The belt of our conveyor is tensioned by moving its idler, and this right-hand cap guards the idler's end over the whole travel. Datums: side profile's end, outer face and underside.

- **Idler:** end face 11 mm in, axis 79 mm up. The axis moves from 0 to 80 mm beyond the profile's end. The belt round it has a 42 mm radius; its lower run passes 37 mm up.
- **Take-up block:** it carries the idler, lies 3.2 to 9.7 mm in and 54 to 88 mm up, and reaches 17 mm past the axis.
- **Take-up screw:** 8 mm in, 91 mm up, turned by a straight 4 mm hexagon key with the cap in place.
- **Profile:** 119 mm high. Its sole, 22 x 12 mm, has a slot 9 mm deep in its underside. Holes for M4 screws from below go through the slot's floor, 11 mm in, 14 and 38 mm from the end.

Nips: 5 mm at most. Warm, dusty air. 80 a year.

With the idler fully out, the belt reaches 80 + 42 = 122 mm beyond the profile. The cap is 130 mm long, so it still covers it. Below 53 mm and above 96 mm, its 9 mm cheek stays 2 mm from the idler's end, inside the 5 mm limit.

The take-up block needs part of that thickness. A milled pocket leaves a 2.5 mm wall, 0.7 mm clear of the block. Ahead of the block and above it, though, the pocket's wall stands 11 - 2.5 = 8.5 mm from the idler's end, 3.5 mm over the limit. The block's designer is therefore asked for a filler of the block's own thickness on its front, 54 to 95 mm up and out to 40 mm past the axis, with a 5 mm groove for the key. It stays 11 - 9.7 = 1.3 mm from the idler's end, and from the front only its groove leads to the room above the block. Without the filler the nip is open, so the cap mustn't go into use before the block has it. The pocket is 124 mm long to suit: 80 mm of travel, 40 mm of block and filler, and 4 mm to spare. That leaves 6 mm of nose. A groove 6 mm high runs on through the nose in line with the take-up screw, so the key goes in with the guard still fitted.

The cap is sand-cast in A356, since 80 a year don't justify a die-casting tool, and powder coated. A 75 mm tongue reaches into the profile, under the belt's lower run. At the parting its top is 34 mm up, 3 mm below the belt, and the 1.5° draft lowers it by 25 x tan 1.5° = 0.65 mm towards its inner end, so the gap there is 3.65 mm. That leaves 1.35 mm for the sand casting's tolerance of some 1.2 mm either way. A tongue 2 mm lower would have a gap of 5.65 mm there, over the limit. Its milled rebate sits on the sole, and two M4 threads hold it from below. Above the sole, the cast edge stays 1 mm off the profile, so only milled faces locate the cap.

The part in CadQuery (millimetres):

```python
"""Idler cap right."""

import cadquery as cq

DRAFT = 1.5
CAST_R = 3
CAP_L = 85
IDLER_CAP_L = 130
TAKE_UP_IN = 55
TAKE_UP_OUT = 25
CAP_T, CAP_TOP_R, CAP_LOW_R, CAP_EDGE_R = 9, 22, 72, 4
CAP_PARTING, CAP_JOINT, TONGUE_U, TONGUE_V, TONGUE_L = 5, 1, 30, 34, 75
REBATE_R, CAP_POCKET_FLOOR, CAP_POCKET_R = 4.5, 2.5, 5.5
PROFILE_H = 119
HEAD_V = 96
SOLE_W = 22
SOLE_H = 12
LEDGE_V = 54
SOLE_SLOT_U = SOLE_W / 2
CAP_SCREW_YS = (14, 38)
CAP_THREAD_L = 11
FILLER_FRONT = 40  # the filler on the take-up block's front ends here, past the idler's axis
TAKE_UP_U = 8
TAKE_UP_V = 91
KEY_HOLE = 6
CAP_SPARE = 4
PITCH = {3: 0.5, 4: 0.7, 5: 0.8, 6: 1, 8: 1.25, 10: 1.5}
RUN_OUT = 3


def outline(points, plane="XY", origin=(0, 0, 0)):
    """A closed outline; a third number rounds that corner."""
    sketch = cq.Sketch().polygon([p[:2] for p in [*points, points[0]]])
    for u, v, radius in (p for p in points if len(p) == 3):
        corner = cq.selectors.NearestToPointSelector((u, v, 0))
        sketch = sketch.vertices(corner).fillet(radius).reset()
    return cq.Workplane(plane, origin=origin).placeSketch(sketch)


def drafted(points, height):
    """One half of a casting, drawn along x from its outline in the parting."""
    return outline(points, "YZ", (CAP_PARTING, 0, 0)).extrude(height, taper=DRAFT)


def tapped_hole(places, d, depth):
    """A blind thread with its core hole, at the places in use."""
    thread = places.circle(d / 2).extrude(depth)
    core = places.circle((d - PITCH[d]) / 2).extrude(depth + RUN_OUT * PITCH[d])
    return thread.union(core)


def cap_casting(length):
    """x runs inward from the profile's outer face, z up from its underside, and y = 0 is its end; the nose points to -y, and the tongue reaches into the profile, under the belt's lower run."""
    root = CAP_LOW_R - CAP_L
    nose = [(-CAP_JOINT, PROFILE_H), (-length, PROFILE_H, CAP_TOP_R), (-length, 0, CAP_LOW_R)]
    tip = [(TONGUE_L, 0, CAST_R), (TONGUE_L, TONGUE_V, CAST_R)]
    cheek = [*nose, (-CAP_JOINT, 0)]
    cove = [(CAP_PARTING, -CAP_JOINT, CAST_R), (CAP_PARTING, CAST_R), (CAP_T, 0), (CAP_PARTING, root / 2), (CAP_JOINT, -CAP_JOINT)]
    flank = [(CAP_T, root), (TONGUE_U, root), (TONGUE_U, -CAST_R), (CAP_T, root + CAST_R, CAST_R)]

    return (
        drafted(cheek, -CAP_PARTING)
        .faces("<X")
        .edges("not >Y")
        .fillet(CAP_EDGE_R)
        .union(drafted(cheek, CAP_T - CAP_PARTING))
        .union(drafted([(root, 0), *tip, (root, TONGUE_V)], TONGUE_U - CAP_PARTING))
        .edges(cq.selectors.NearestToPointSelector((CAP_T, root / 2, TONGUE_V)))
        .fillet(CAST_R)
        .union(drafted([*nose, *tip, (-CAP_JOINT, TONGUE_V, CAST_R)], CAP_T - CAP_PARTING))
        .union(outline(cove, origin=(0, 0, CAP_EDGE_R)).extrude(TONGUE_V - CAP_EDGE_R - CAP_JOINT))
        .cut(outline(flank).extrude(TONGUE_V + CAST_R))
    )


def end_cap(casting):
    """The rebate under the tongue lies on the profile's sole and against its end; two screws hold it from the sole's slot."""
    wall = SOLE_W + REBATE_R
    rebate = outline([(0, 0), (wall, 0, REBATE_R), (wall, TONGUE_L), (0, TONGUE_L)]).extrude(SOLE_H)
    screws = cq.Workplane("XY", origin=(SOLE_SLOT_U, 0, SOLE_H)).pushPoints([(0, y) for y in CAP_SCREW_YS])
    return casting.cut(rebate).cut(tapped_hole(screws, 4, CAP_THREAD_L))


def cap_pocket_outline():
    """The take-up block and its filler stay clear of the idler cap over the whole stroke."""
    end, low = -TAKE_UP_IN - TAKE_UP_OUT - FILLER_FRONT - CAP_SPARE, LEDGE_V - 1
    return outline(
        [(0, low), (0, HEAD_V), (end, HEAD_V, CAP_POCKET_R), (end, low, CAP_POCKET_R)],
        "YZ",
        (CAP_POCKET_FLOOR, 0, 0),
    )


# a key reaches the take-up screw through a groove in the nose
groove = cq.Workplane("XY").box(KEY_HOLE, IDLER_CAP_L, KEY_HOLE).translate((TAKE_UP_U, -IDLER_CAP_L / 2, TAKE_UP_V))

result = end_cap(cap_casting(IDLER_CAP_L)).cut(cap_pocket_outline().extrude(CAP_T)).cut(groove)
```
